A lever tips a hinged food tray by pushing up under its flat bottom. Past the balance point the tray would fall away, so a part on that bottom has to catch the lever and let it pull the tray back. The lever's round tip, of 5.5 mm radius, slides along the bottom from 112 to 37 mm from the hinge line. A 4 mm pin sticks out sideways from the tip's centre, 11 mm beyond the lever's face, and the tray may stand up to 4 mm off to either side.

When the tray lies flat, there is 14 mm free below it, and the part hangs in a slot that runs from 12 to 127 mm from the hinge line. The pull is worth 0.8 N·m about the hinge. It gets wet. 2,000 a year.

The pin needs a finger beneath it, open toward the lever's starting side. I cut an L from 3 mm plate: a root from 14 to 28 mm from the hinge, welded to the tray, and a finger from there out to 95 mm.

Thickness follows from the sideways error: 11 − 2 × 4 = 3 mm.

The pin's underside runs 5.5 + 2 = 7.5 mm below the tray. The slot is 8.5 mm high, so it runs free with 1 mm to spare. Over the last 10 mm the mouth widens to 11.5 mm to catch the pin. The slot ends at 28 mm, well past the pin's last position.

The part is 13 mm deep over all, inside the 14 mm allowed, so the finger is 4.5 mm high. At most it sees 0.8 × 67/95 = 0.56 N·m on 10.1 mm³, about 56 MPa. The slot's inner corner has a 3 mm radius.

Laser-cut 304 needs only deburring before welding, on all its edges: the pin slides along one, and hands that clean the tray meet the others.

The model, in CadQuery:

```python
"""Keeper. The lever's pin runs in over this finger before the tray passes its balance point, and draws it back.

x counts from the hinge line, y upward from the tray's bottom."""

import cadquery as cq

PLATE = 3
KEEPER_SLOT = 8.5
KEEPER_H = 13
KEEPER_Y = (14, 28, 95)

start, root, tip = KEEPER_Y
keeper = (
    cq.Workplane("XY")
    .polyline([
        (start, 0),
        (start, -KEEPER_H),
        (tip, -KEEPER_H),
        (tip, 1.5 - KEEPER_H),
        (tip - 10, -KEEPER_SLOT),
        (root, -KEEPER_SLOT),
        (root, 0),
    ])
    .close()
    .extrude(PLATE / 2, both=True)
    .edges(cq.selectors.NearestToPointSelector((root, -KEEPER_SLOT, 0)))
    .fillet(3)
)

result = keeper
```
